A robot's fixed head, of at most 1 kg and centred about 190 mm above the trunk's roof plate, needs a support that also leads a camera cable with its plug, 13 x 8 mm, up from the trunk. Heights being from the roof's upper face, the roof offers a 28 mm hole and four M4 threads on a 44 mm circle, the first 45 degrees from straight ahead, the head's flat mounting plate stands 15 mm ahead of the axis with M4 screws at 156.7 and 171.7 mm, and a neck cover is screwed on from behind, 16 mm from the axis, with M3 at 69.7 and 109.7 mm. Running shakes the head with up to 2.7 times its weight, and 100 supports are made a year.

The cable wants a hole through the middle and the load is small, so this is a tube with a flange, turned from 6061 between chuck and centre and then drilled through.

Even if the shaking acted sideways, 27 N at 185 mm is 5 N m. A tube of 32 mm with a 24 mm bore sees about 2 MPa from that. Its size comes from the screws and the cable instead. The outside radius of 16 mm puts the surface where the neck cover's screws land, in a 4 mm wall.

Near the top the bore narrows to 18 mm. The plug still passes, and the wall behind the milled flat is 6 mm, which gives the M4 screws a proper thread. With the wide bore it would be 3 mm.

The flange is 54 mm across and 5 mm thick. A 27.8 mm spigot below it centres the post in the roof.

CAD program (FreeCAD, mm):

```python
"""Neck post. z points up and x ahead, and the roof's upper face is at z = 420.35."""

import math
import FreeCAD as App
import Part
from FreeCAD import Vector

X = Vector(1, 0, 0)
Z = Vector(0, 0, 1)


def turned(profile):
    """A ring revolved from (diameter, z) corners; a third number chamfers that corner."""
    points = [Vector(d / 2, 0, z) for d, z in chamfered(profile)]
    face = Part.Face(Part.makePolygon(points + points[:1]))
    ring = face.revolve(Vector(0, 0, 0), Z, 360)
    return Part.makeSolid(ring.Shells[0])


def chamfered(profile):
    out = []
    for k, (d, z, *size) in enumerate(profile):
        for other in (profile[k - 1], profile[(k + 1) % len(profile)]) if size else ():
            share = size[0] / math.hypot((other[0] - d) / 2, other[1] - z)
            out.append((d + (other[0] - d) * share, z + (other[1] - z) * share))
        out += [] if size else [(d, z)]
    return out


CLEARANCE = {4: 4.3}  # ISO 273 fine


def circle(diameter, count, z):
    """Places on a bolt circle that straddles the x axis."""
    angles = [math.radians((k + 0.5) * 360 / count) for k in range(count)]
    return [Vector(diameter / 2 * math.cos(a), diameter / 2 * math.sin(a), z) for a in angles]


def holes(d, points, way, depth):
    """Cutters that enter at the points, against way, and stand 1 mm proud of them."""
    return [Part.makeCylinder(d / 2, depth + 1, p + way, -way) for p in points]


PLATE = 6.35
ROOF_Z = 414
NECK_BASE = ROOF_Z + PLATE
NECK_BORES = {24: 560, 18: 600}  # each up to that height
NECK_POST_PROFILE = [(24, NECK_BASE - 2, 0.5), (27.8, NECK_BASE - 2, 0.4), (27.8, NECK_BASE), (54, NECK_BASE),
                     (54, NECK_BASE + 5, 0.5), (32, NECK_BASE + 5), (32, NECK_BORES[18], 0.5), (18, NECK_BORES[18]),
                     (18, NECK_BORES[24]), (24, NECK_BORES[24])]
NECK_BOLTS = circle(44, 4, NECK_BASE + 5)
COWL_SCREWS = [Vector(-16, 0, z) for z in (490, 530)]
HEAD_PLATE_X, NECK_FLAT_Z = 15, 568
HEAD_PLATE_BOLTS = [Vector(HEAD_PLATE_X, 0, z) for z in (577, 592)]

post = turned(NECK_POST_PROFILE)
flat = Part.makeBox(5, 40, 600 - NECK_FLAT_Z + 1, Vector(HEAD_PLATE_X, -20, NECK_FLAT_Z))
post = post.cut(flat)

cutters = holes(CLEARANCE[4], NECK_BOLTS, Z, 5.5)
cutters += holes(4, HEAD_PLATE_BOLTS, X, 8)
cutters += holes(3, COWL_SCREWS, -X, 8)
for cutter in cutters:
    post = post.cut(cutter)

result = post.removeSplitter()
Part.show(result)
```
